- Thumb slider on a controller's face; it sets a three-position switch.
- Travel: 3 mm each way from the middle.
- The switch's moving post is 3.4 x 3 mm with a round hole, 1.86 mm across. Take the hole's floor as zero: the post's rim is at 1.5 mm, the shell's underside at 3.9 mm, its outer face round the slot at 6.1 mm.
- Slot in the shell: 19.4 x 6.4 mm, round ends.
- No gap into the controller may show in any position, and it must work with a damp thumb.
- One per controller, 60,000 a year.

The slot is 6 mm longer than the slider needs at rest, so something must cover what the slider leaves open. The body is 13 x 6 mm, and under the shell I give it a flange 27 x 8 mm. Pushed 3 mm to one side, the flange still reaches 10.5 mm the other way, against 9.7 mm for the slot's end.

A round stem, 1.7 mm across at its tip, goes into the post's hole and drives it. Its draft of 1° makes it 1.75 mm at the post's rim, which leaves 0.1 mm in all. A tip of 1.8 mm would be too tight: it would be 1.85 mm at the rim and leave only 0.01 mm, less than moulding can hold. Such a stem, 0.02 mm over size, would wedge 0.35 mm above the hole's floor and press the flange against the shell, which is only 0.3 mm away. The slot's sides guide the body with 0.2 mm each, so the stem doesn't have to keep it straight.

The top is 0.7 mm above the shell. For grip it has slanting ridges, 0.55 mm wide and 0.2 mm high, at steps of 1.5 mm along the key. They are moulded in, so they cost nothing per piece.

It is injection moulded in ABS, hollow from below with a wall of about 1 mm, to keep the face free of sinks. The exception is the middle: the stem is about 1.9 mm thick where it joins the 1.1 mm roof, so a shallow sink can show there between the ridges. Look for it on the first mouldings.

CAD program (OpenSCAD, mm):

```openscad
// Mode key.

$fn = 96;

DRAFT = 1.0;
REMOTE_TOP = 42;
REMOTE_WALL = 1.6;
MODE_KEY = [0.8, 13, 6, 3];
KEY_Z = 36.5;

top = REMOTE_TOP + 1.3 - KEY_Z;
flange = REMOTE_TOP - REMOTE_WALL - 0.3 - KEY_Z;

// A convex solid through one rounded rectangle at levels [z, inset].
module stepped(width, length, r, levels) {
    last = len(levels) - 1;
    profile = concat(
        [[0, levels[0][0]]],
        [for (level = levels) [r - level[1], level[0]]],
        [[0, levels[last][0]]]
    );
    hull()
        for (x = [-1, 1], y = [-1, 1])
            translate([x * (width / 2 - r), y * (length / 2 - r), 0])
                rotate_extrude()
                    polygon(profile);
}

// A round of diameter d at z0, which narrows toward z1 by the draft angle.
module pin(d, z0, z1, draft = 0) {
    translate([0, 0, z0])
        cylinder(h = z1 - z0, r1 = d / 2, r2 = d / 2 - (z1 - z0) * tan(draft));
}

module slot(width, height) {
    hull()
        for (x = [-1, 1])
            translate([x * (width - height) / 2, 0])
                circle(d = height);
}

// A hollow key with a flange under the shell, and a stem that stands on its switch at z = 0.
module key(d, length) {
    r = d / 2 - 0.01;
    z0 = flange - 2;
    z1 = top - 1.1;
    difference() {
        union() {
            stepped(length, d, r, [[flange - 0.2, 0], [top - 0.5, 0.06], [top, 0.6]]);
            stepped(length + 2 + 4 * MODE_KEY[3], d + 2, d / 2 + 0.9, [[flange - 1.2, 0], [flange, 0]]);
        }
        stepped(length, d, r, [[z0, 1], [z1, 1 + (z1 - z0) * tan(DRAFT)]]);
    }
    pin(1.7, 0, top - 0.6, draft = -DRAFT);  // its draft makes it 1.75 at the rim of the post's hole, which is 1.86
}

module grip() {
    translate([0, 0, top - 0.1])
        linear_extrude(0.3)
            intersection() {
                for (i = [-3 : 3])
                    translate([i * 1.5, 0])
                        rotate(-40)
                            square([0.55, MODE_KEY[1]], center = true);
                slot(MODE_KEY[1] - 1.6, MODE_KEY[2] - 1.6);
            }
}

union() {
    key(MODE_KEY[2], MODE_KEY[1]);
    grip();
}
```
